A rubber bellows seals the moving motor of a mower to the dry room above. This part clamps the bellows' upper cuff in the room's floor, and is fitted from above.

- Datum: the floor's upper face and the hole's axis.
- The hole is 67.2 mm across, straight from 1.8 to 6 mm below the datum, and flares out to its end at 8 mm. Its top 1.8 mm is 69.2 mm across, for a bead round the cuff.
- The cuff lines the hole. It is 1.6 mm thick and should be squeezed by a fifth all round.
- Two pilot holes for 2.9 mm screws lie 41 mm either side of the axis.
- The motor's lead passes through, with a slack turn 42 mm across and a plug of 22 × 10 mm.
- Damp on the rubber's outer side; besides the squeeze, the bellows pulls down with up to 2 N.
- 20,000 a year.

A fifth off 1.6 mm leaves 1.28 mm of rubber, so the ring's outside is 64.6 mm in a 67.2 mm hole. It keeps that size to 6 mm down, as far as the hole is straight. The last 2 mm taper in by 1 mm, to enter the cuff without rolling it up.

The squeeze comes from the diameter, not from how tight the screws are. They only hold down a 2 mm flange, which rests on the floor, through two ears.

The bore is about 60 mm, which passes the plug and the lead's slack turn with room to spare. What remains is a wall a little over 2 mm thick. Glass-filled polypropylene keeps it round under the rubber's steady pressure. The bore's upper edge is rounded where the lead may rub.

The model, in build123d:

```python
"""Cuff ring. Goes in from above, and squeezes the bellows' upper cuff by a fifth against the housing. The motor's plug passes its bore."""

import math
from build123d import *

SIDES = (1, -1)
SPINDLE_Y = -92
CUP_R = 32
CUFF_T = 1.6
CUFF_SCREW = (41, SPINDLE_Y)
SMALL = (2.3, 3.2, 6)


def grown(corners, grow=0.0):
    """Corners (x, y) or (x, y, radius), moved outward by grow and listed counterclockwise."""
    spots = [Vector(c[0], c[1]) for c in corners]
    hand = math.copysign(1, sum(a.cross(b).Z for a, b in zip(spots, spots[1:] + spots[:1])))
    moved = []
    for k, corner in enumerate(corners):
        come, go = (spots[k] - spots[k - 1]).normalized(), (spots[(k + 1) % len(spots)] - spots[k]).normalized()
        out = Vector((come + go).Y, -(come + go).X) * (hand * grow / (1 + come.dot(go)))
        radius = max(corner[2] + grow * math.copysign(1, hand * come.cross(go).Z), 0.6) if len(corner) > 2 else 0
        if abs(come.cross(go).Z) > 1e-9:
            moved.append((corner[0] + out.X, corner[1] + out.Y, radius))
    return moved if hand > 0 else moved[::-1]


def outline(corners, grow=0.0):
    """A sketch through such corners."""
    corners = grown(corners, grow)
    with BuildSketch() as sketch:
        Polygon(*[(x, y) for x, y, _ in corners], align=None)
        for x, y, radius in corners:
            if radius:
                fillet(sketch.vertices().sort_by_distance((x, y))[0], radius)
    return sketch.sketch


def oblong(width, length, radius, at=((0, 0),), turn=0):
    """A sketch of rounded rectangles."""
    with BuildSketch() as sketch:
        with Locations(*at):
            RectangleRounded(width, length, radius, rotation=turn) if radius else Rectangle(width, length, rotation=turn)
    return sketch.sketch


def pad(sketch, root, tip, draft=1.0, mode=Mode.ADD, plane=Plane.XY):
    """Extrudes a sketch from the level root to the level tip along the plane's normal; it narrows by draft on the way."""
    way = plane.z_dir * math.copysign(1, tip - root)
    faces = [plane.offset(root) * face for face in sketch.faces()]
    return extrude([face if face.normal_at().dot(way) > 0 else -face for face in faces], amount=abs(tip - root), taper=draft, mode=mode)


def pins(spots, diameter, root, tip, draft=0.5, mode=Mode.ADD, plane=Plane.XY):
    """Round bosses from root to tip, with that diameter at the tip."""
    length = abs(tip - root)
    wide = diameter / 2 + length * math.tan(math.radians(draft))
    base = plane.offset(min(root, tip))
    radii = (wide, diameter / 2) if tip > root else (diameter / 2, wide)
    pin = Solid.make_cone(*radii, length) if draft else Solid.make_cylinder(wide, length)
    return add([base * Pos(x, y) * pin for x, y in spots], mode=mode)


def bores(spots, diameter, mouth, floor, draft=0.5, plane=Plane.XY):
    """Round holes from mouth to floor, with that diameter at the floor."""
    return pins(spots, diameter, mouth, floor, draft, Mode.SUBTRACT, plane)


def turned(profile, mode=Mode.ADD, at=(0, 0)):
    """Revolves a profile (radius, z) about the upright axis through at."""
    return revolve(Pos(*at) * (Plane.XZ * outline(profile)), Axis((*at, 0), (0, 0, 1)), mode=mode)


def pair(*spots):
    """Each spot on both sides of the centre line."""
    return [(s * x, y) for x, y in spots for s in SIDES]


r, ears = CUP_R + CUFF_T / 5, pair((CUFF_SCREW[0], 0))
with BuildPart() as clamp:
    pad(oblong(2 * CUFF_SCREW[0] + 9, 9, 4.4), 0, 2)
    turned([(0, -8), (r - 1, -8), (r - 0.03, -6), (r + 0.03, 0), (r + 5, 0), (r + 4.9, 2), (0, 2)])
    turned([(0, -8), (r - 2.4, -8), (r - 2.2, 2, 1.5), (r + 1, 2), (r + 1, 3), (0, 3)], Mode.SUBTRACT)
    bores(ears, SMALL[1], 0, 2, 0)

result = clamp.part
```
